Design the part that lets a 9 kg sheet-steel cabinet cover be dropped on and slid back 12 mm to lock, without tools at the sides. One sits along the inside of each side wall of the cover, level with its lower edge, and rests on the cabinet's top flange; 120 are needed a year. Two studs stand in that flange, 400 mm apart and 15.5 mm in from the cover's wall, the front one 120 mm behind the cabinet's front plane. Each has a 5 mm shank and a 9 mm head whose underside is 2.4 mm above the flange, and the side wall is straight from 5 to 641 mm behind the same plane.

Two keyholes do the locking. Each has an 11 mm hole that drops over the 9 mm stud head, and a 5.6 mm slot that runs 12 mm forward from it. Pushing the cover back brings the shanks to the slots' front ends, and the heads then hold the cover down.

The strip is 1.5 mm DC01 sheet. Under a head at 2.4 mm this leaves 0.9 mm, enough to slide over paint. It also welds to the cover without a change of material.

The width is 31 mm, twice the distance from wall to stud. The keyholes therefore lie on the centre line, and one flat laser-cut pattern serves both sides. Ten millimetres of metal remain on each side of the large holes. The strip is 604.5 mm long and starts 20 mm behind the front plane, so the cover's weight is spread along the flange.

The part in CadQuery (millimetres):

```python
"""Cover runner."""

import cadquery as cq

T = 1.5  # cabinet sheet, also the inside radius of its bends
HALF = 406
DEPTH = 646
WALL = HALF - T  # inside of the cover's side wall, from the cabinet's middle
REAR = DEPTH - T
STUD_X, STUD_YS, KEYHOLE = 389, (120, 520), 12  # the cover slides back under four studs
PIVOT_D = 5

w = WALL - STUD_X
slots = (
    cq.Workplane("XY")
    .pushPoints([(0, y + KEYHOLE / 2) for y in STUD_YS])
    .slot2D(KEYHOLE + PIVOT_D + 0.6, PIVOT_D + 0.6, 90)
    .extrude(T)
)
holes = (
    cq.Workplane("XY")
    .pushPoints([(0, y + KEYHOLE) for y in STUD_YS])
    .circle(11 / 2)
    .extrude(T)
)
runner = (
    cq.Workplane("XY", origin=(0, 20, 0))
    .box(2 * w, REAR - 40, T, centered=(True, False, False))
    .cut(slots)
    .cut(holes)
)

result = runner
```
